This is the rear half of the lid on a rover's box body. It carries a laser instrument of 14 kg, and must come off with it. Two a year are made.

Datum: the middle of the seam with the front half, x across, y aft.
- Walls stand at x ±269 back to y 221.8, then slant to (±173.8, 317).
- It rests on a 15 mm rim with M4 threads at (±261.5, 40, 120 and 200), (0 and ±130, 309.5) and (±216.4, 263.8).
- A strip under the seam has M4 threads at y 11, x ±70 and ±210.
- Four rubber mounts, 40 across with M8 threads, stand at (±217, 126) and (±217, 210). The instrument's mass is centred at about (0, 182).
- A 44 mm telescope passes at (0, 200) and sways 10 mm each way.
- Instrument leads pass at (185, 60) in a grommet for a 22 mm hole.
- Bumps double the weight.

The lid is flat and all its screws pass through plain holes, so I laser-cut it with all its holes from 3 mm 6061-T6 sheet. No bending or tapping is needed.

The rubber mounts decide the thickness. The instrument's mass lies 56 mm aft of the front pair, and the pairs stand 84 apart, so the rear pair carries two thirds. In a bump each rear mount carries 14 x 9.81 x 2 / 3 = 92 N, 37 mm inside the rim. If a strip only as wide as the mount carried that as a cantilever, it would see 57 MPa; the alloy yields at 276.

The telescope's hole is 76 mm: 16 mm of room a side for 10 of sway. Screw holes are 4.5 for M4 and 9 for M8, which takes up the small errors between walls, rim and seam. The edge stays 0.4 mm inside the walls and 0.2 short of the seam line, so the half drops in without rubbing.

CAD program (build123d, mm):

```python
"""Rear deck."""

import math
from build123d import *

CLEAR = {3: 3.4, 4: 4.5, 5: 5.5, 6: 6.6, 8: 9.0}  # ISO 273 medium
UP = (0, 0, 1)


def polar(radius, angle):
    return radius * math.cos(math.radians(angle)), radius * math.sin(math.radians(angle))


def four(across, along, about=(0, 0)):
    return moved([(x * across / 2, y * along / 2) for y in (-1, 1) for x in (-1, 1)], about)


def moved(points, by):
    return [(x + by[0], y + by[1]) for x, y in points]


BODY_W, BODY_L, BODY_CORNER = 550, 640, 100
SIDE_T = 6
END_T = 3
DECK_T = 3
WING_L = 138
RING_W = 15
LID_GAP = 0.4
WALL_X, WALL_Y = BODY_W / 2 - SIDE_T, BODY_L / 2 - END_T
RIM_SCREW_YS, RIM_SCREW_XS = (-200, -120, -40, 40, 120, 200), (-130, 0, 130)


def wing_point(side, along, inward=0):
    """A point on a slanted corner of the nose, measured from its bend and from its outer face."""
    run, rise = polar(1, 45)
    return side * (BODY_W / 2 - BODY_CORNER + (along - inward) * run), -BODY_L / 2 + (along + inward) * rise


CORNER_SCREW = wing_point(1, WING_L / 2, END_T + RING_W / 2)
LID_BOLTS = (
    [(s * (WALL_X - RING_W / 2), y) for s in (-1, 1) for y in RIM_SCREW_YS]
    + [(x, s * (WALL_Y - RING_W / 2)) for s in (-1, 1) for x in RIM_SCREW_XS]
    + four(2 * CORNER_SCREW[0], 2 * CORNER_SCREW[1])
)
BEAM_AT = (0, 200)
SWAY_HOLE_D = 76
SEAM_BOLTS = [(x, y) for y in (-11, 11) for x in (-210, -70, 70, 210)]
BASE_Y = 168
ISOLATORS = four(434, 84)
GROMMETS = [(185, 60), (200, -105)]
GROMMET_HOLE = 22


def rounded(points, radius):
    with BuildSketch() as sketch:
        Polygon(*points, align=None)
        fillet(sketch.vertices(), radius)
    return sketch.sketch


def raise_from(sketch, z0, z1, mode=Mode.ADD):
    extrude(Pos(0, 0, z0) * sketch, z1 - z0, dir=UP, mode=mode)


def inside_walls(inset):
    """The plan of the room between the walls, drawn in by inset."""
    x, y = WALL_X - inset, WALL_Y - inset
    slant = (BODY_W + BODY_L) / 2 - BODY_CORNER - (END_T + inset) * math.sqrt(2)
    quarter = [(x, slant - x), (slant - y, y)]
    half = quarter + [(-u, v) for u, v in reversed(quarter)]
    return rounded(half + [(-u, -v) for u, v in half], 6)


def deck_half(end, inset, holes):
    """The plan of the front (-1) or the rear (1) half, with those of the holes that lie in it."""
    with BuildSketch() as plan:
        add(inside_walls(inset))
        with Locations((0, end * (BODY_L + LID_GAP) / 2)):
            Rectangle(2 * BODY_W, BODY_L, mode=Mode.INTERSECT)
        for points, d in holes:
            with Locations(*points):
                Circle(d / 2, mode=Mode.SUBTRACT)
    return plan.sketch


DECK_ISOLATORS = moved(ISOLATORS, (0, BASE_Y))

holes = [(LID_BOLTS + SEAM_BOLTS, CLEAR[4]), (DECK_ISOLATORS, CLEAR[8]), ([BEAM_AT], SWAY_HOLE_D), (GROMMETS, GROMMET_HOLE)]
with BuildPart() as deck:
    raise_from(deck_half(1, LID_GAP, holes), 0, DECK_T)

result = deck.part
```
